This part is the whole moving body of a crawling microrobot. A laser spot sweeps along it, and a travelling zone of lengthwise shortening must carry it over a wet glass slide.

- Length: 10 mm nominal. Mass: 2.5 mg at most.
- Underside: flat on a glycerin layer 76 mm long, 5 mm wide and 0.005 mm thick. The part runs along the layer's centreline and needs 1 mm free on each side for drift.
- Beam from above: 532 nm, 0.62 W, spot 3 mm across at half peak, one pass every 0.9 s. It is expected to swing the part's mean temperature by 5.4 K.
- Response: shorten by at least 0.08 mm a pass, recover unaided, and stay flat. It must work with the sweep in either direction.
- Load: 0.075 mN along its length.
- Temperature: 20 °C at rest, never above 120 °C.
- Either end must bend 30° within its last 2 mm.
- Quantity: 40 a year.

Shortening under light and recovering unaided calls for a material that is its own motor and spring. I use a nematic liquid crystal elastomer with a red dye that absorbs green light. Its molecules lie along the 10 mm side through the whole thickness, so it contracts without curling. At an expected 0.18% per kelvin, 5.4 K gives 10 × 0.0018 × 5.4 = 0.097 mm.

The width is 2.8 mm. On the centreline this keeps the edges inside the 3 mm spot and leaves 1.1 mm of glycerin on each side.

At 0.05 mm thick the strip has a volume of 1.4 mm³ and a mass of about 1.5 mg; double the thickness would exceed 2.5 mg. A 30° bend over 2 mm strains the surface by only 0.65%.

The film is cast and cured in a glass cell whose gap sets the thickness, then cut on one plate. Forty a year justify no die, so the outline is a plain rectangle that four straight cuts can make. Its square ends are alike, because it crawls both ways.

The part in FreeCAD (millimetres):

```python
"""Body strip. The whole robot: a flat film with square-cut ends, alike at both."""

import FreeCAD as App
import Part
from FreeCAD import Vector

LENGTH = 10  # the molecules are aligned along this side, through the whole thickness
WIDTH = 2.8
THICKNESS = 0.05  # the gap of the glass cell in which the film is cured

strip = Part.makeBox(LENGTH, WIDTH, THICKNESS, Vector(-LENGTH / 2, -WIDTH / 2, 0))

result = strip
Part.show(result)
```
